Closing the back of a small indoor crawler's body, this part fills an opening 192 mm wide and 46 mm high, and carries the main switch and a warning sounder. From the opening's centre, the body's corner blocks offer M4 threads at ±92 mm across and ±11.5 mm up; the blocks cover everything beyond 87 mm. Switch and sounder each have an M16 x 1 bush 12 mm long, an 18 mm bezel and a nut 19 mm across flats and 3 mm thick, and their leads run forward along the robot's centre line. The wheels reach 23 mm further back and meet walls first, so the daily load is a thumb on the switch, some 20 N. But the tyres stand 211 mm apart, and a chair leg can pass between them as the 8.3 kg robot backs at up to 2.4 m/s. It then strikes a bezel, which stands 1.5 mm proud of the plate; the edges of the body's floor and deck lie flush with the plate's outside. The place is dry; the yearly need is 100.

A thumb's force is small, and a chair leg's blow ends on floor and deck, so stiffness under a thumb and a cheap cut decide. I rout the plate from 4 mm phenolic laminate, 191.7 x 45.7 mm, which leaves 0.15 mm of play a side in the opening. Cut size for size, a plate routed 0.1 mm over size would jam there. It needs no bends or tooling.

A chair leg on the switch's bezel pushes the plate in by 1.5 mm before floor and deck stop it. With the plate held fast at the blocks, 174 mm apart, that bends it to 12 x 10,000 MPa x 4 mm x 1.5 mm / (174 mm)² = 24 MPa, or 37 MPa across the switch's hole, where 29.4 of the 45.7 mm are left. At the sounder, nearer a block, it is some 44 MPa. The laminate bears some 100 MPa, so it holds.

The switch sits at the centre, in line with its leads. The sounder is 32 mm to one side: the nuts are 22 mm across their corners, so 10 mm stays free between them for a spanner. Both holes are 16.3 mm, 0.15 a side round the bush. Of the bush's 12 mm, the plate takes 4 and the nut 3, so the thread is long enough.

Four 4.5 mm holes meet the blocks' threads. They lie only 3.85 mm from the plate's ends, which leaves 1.6 mm of laminate outside each hole. That is thin, but the screws mainly clamp the plate against the blocks.

The part in FreeCAD (millimetres):

```python
"""Rear plate."""

import FreeCAD as App
import Part
from FreeCAD import Vector

CLEAR = {2: 2.4, 3: 3.4, 4: 4.5}
BODY_W = 200
BODY_H = 54
PLATE = 4
INNER_W = BODY_W - 2 * PLATE
INNER_H = BODY_H - 2 * PLATE
END_PLAY = 0.15  # a side, in the body's opening
SIDES = (-1, 1)
LET_IN = 1
BLOCK_W = 10
END_SCREW_PITCH = 23
BLOCK_X = (INNER_W - BLOCK_W) / 2 + LET_IN
END_HOLES = [(s * BLOCK_X, e * END_SCREW_PITCH / 2) for s in SIDES for e in SIDES]
PANEL_STEM = 16
SOUNDER_X = -32
PANEL_HOLE = PANEL_STEM + 0.3
REAR_OPENINGS = [(0, 0), (-SOUNDER_X, 0)]

length = INNER_W - 2 * END_PLAY
width = INNER_H - 2 * END_PLAY
end = Part.makeBox(length, width, PLATE, Vector(-length / 2, -width / 2, 0))

holes = [Part.makeCylinder(CLEAR[4] / 2, PLATE + 2, Vector(x, y, -1)) for x, y in END_HOLES]
holes += [Part.makeCylinder(PANEL_HOLE / 2, PLATE + 2, Vector(x, y, -1)) for x, y in REAR_OPENINGS]

result = end.cut(holes)
Part.show(result)
```
